Three keys and a status lamp on the sloping top of a tape feeder's handle need a soft cover that passes the operator's push to the switches, lets the light out and keeps dust off the electronics. Along the slope from its upper end, the 1.7 mm wall has openings about 9.5 mm long centred at 22, 38 and 54 mm and one of about 3.5 mm at 68 mm, all reaching from z 3.3 to 10.2 from the feeder's back plane, with 0.5 mm corner radii at z 10.2; the hollow beneath spans z 2 to 12.2, with a 0.5 mm fillet at z 12.2, and a circuit board's edge, with side-push switches on its back face at z 8, lies 3.8 mm below the outer surface. Depths are taken at z 2; from there both faces of the wall sink by 1° toward z 12.2, for the mould's draft. Used by fingertip at 15 to 35 °C, it is needed 4,000 times a year.

One strip of clear silicone does all three jobs: it bends under a finger, passes light and covers four openings without a joint. Pressing it in a mould forms keys, lens and strip together.

The strip is 59.5 x 9.7 mm and 1 mm thick. It lies 0.2 mm under the handle's wall at z 2, and 0.03 mm at z 11.7 as the wall sinks, and overlaps every opening by more than 1 mm, so it closes them and cannot be pulled out. It ends 0.5 mm short of the hollow's far side, to clear the fillet there. Wall and board trap it, so it needs no fastener.

Each key is 9 x 6.3 mm and stands 0.5 to 0.6 mm proud, enough to find by touch. Its sides are 0.2 to 0.3 mm clear of the opening, so they do not rub there. Keys and lens end at z 9.8, which leaves 0.2 mm all round. At z 10 their two square corners would come within 0.09 mm of the opening's rounded ones, and their end within 0.12 mm of the wall's inner edge, where the opening is rounded too; moulding tolerance could use up both. Between keys, 7 mm of thin strip lets one move without its neighbour.

Under each key a pip 0.8 mm high reaches to 3.7 mm below the surface, just above the board's edge where the switches are. It stops at z 7.6, clear of the board. The lamp's lens is 3 mm long and has no pip.

CAD program (build123d, mm):

```python
"""Keypad. Three keys and the lamp's lens on one silicone strip.

Drawn in its place in the feeder: x and y from the axis of the feeder's sprocket, z from its back plane.
The slope's upper end is at (-240, 35), and the slope falls 15 degrees toward -x.
"""

from math import cos, radians, sin
from build123d import *

def polar(r, angle, about=(0, 0)):
    return about[0] + r * cos(radians(angle)), about[1] + r * sin(radians(angle))


def anticlockwise(outline):
    area = sum(a[0] * b[1] - b[0] * a[1] for a, b in zip(outline, [*outline[1:], outline[0]]))
    return list(outline) if area > 0 else list(outline)[::-1]


BACK = 2  # where the handle's hollow begins
ROOT_R = 0.5
TOP = 35
HANDLE_WALL = 1.7
HANDLE_INSIDE = 12.2
GRIP_FROM = (-240, TOP)
GRIP_ANGLE = 15


def grip(along, below=0):
    """The point so far down the sloping top of the handle, and so far under it."""
    return polar(below, GRIP_ANGLE - 90, polar(-along, GRIP_ANGLE, GRIP_FROM))


KEYS, KEY, KEY_W, KEY_PROUD, LAMP, LAMP_L = [22, 38, 54], 9, (3.5, 9.8), 0.5, 68, 3  # forward, back, pitch; they end clear of the openings' rounded corners
KEY_BOARD_W = 8
KEYPAD_UNDER = 3.7


def profile(outline):
    corners = anticlockwise(outline)
    with BuildSketch() as sketch:
        with BuildLine():
            radii = [p[2] if len(p) > 2 else 0 for p in corners]
            if any(radii):
                FilletPolyline([p[:2] for p in corners], radius=radii, close=True)
            else:
                Polyline([p[:2] for p in corners], close=True)
        make_face()
    return sketch.sketch


def prism(shape, w0, w1, draft=0, plane=Plane.XY):
    """An outline or a sketch extruded from level w0 to w1, narrowing by draft on the way."""
    sketch = profile(shape) if isinstance(shape, list) else shape
    with BuildPart() as solid:
        extrude(sketch, abs(w1 - w0), dir=(0, 0, 1))
    pieces = [s.draft(s.faces().filter_by(Axis.Z, reverse=True), Plane.XY, draft) if draft else s for s in solid.solids()]
    return [plane.offset(w0).location * (s if w1 > w0 else s.mirror(Plane.XY)) for s in pieces]


def pad(shape, w0, w1, draft=0, plane=Plane.XY):
    add(prism(shape, w0, w1, draft, plane))


def key_outline(along, length, play=0, proud=KEY_PROUD):
    half = length / 2 + play
    return [grip(along - half, -proud), grip(along + half, -proud), grip(along + half, HANDLE_WALL + 0.5), grip(along - half, HANDLE_WALL + 0.5)]


KEY_OPENINGS = [*[(along, KEY) for along in KEYS], (LAMP, LAMP_L)]

ends, under = (KEYS[0] - KEY, LAMP + KEY / 2), HANDLE_WALL + 0.2
with BuildPart() as keypad:
    pad([grip(ends[0], under), grip(ends[1], under), grip(ends[1], under + 1), grip(ends[0], under + 1)], BACK, HANDLE_INSIDE - ROOT_R)
    for along, length in KEY_OPENINGS:
        pad([(*p, r) for p, r in zip(key_outline(along, length), (0.6, 0.6, 0, 0))], *KEY_W)
    for along in KEYS:  # pips that reach the switches
        pad([grip(along - 1.5, under + 1), grip(along + 1.5, under + 1), grip(along + 1.2, KEYPAD_UNDER), grip(along - 1.2, KEYPAD_UNDER)], KEY_W[0] + 1, KEY_BOARD_W - 0.4)

result = keypad.part
```
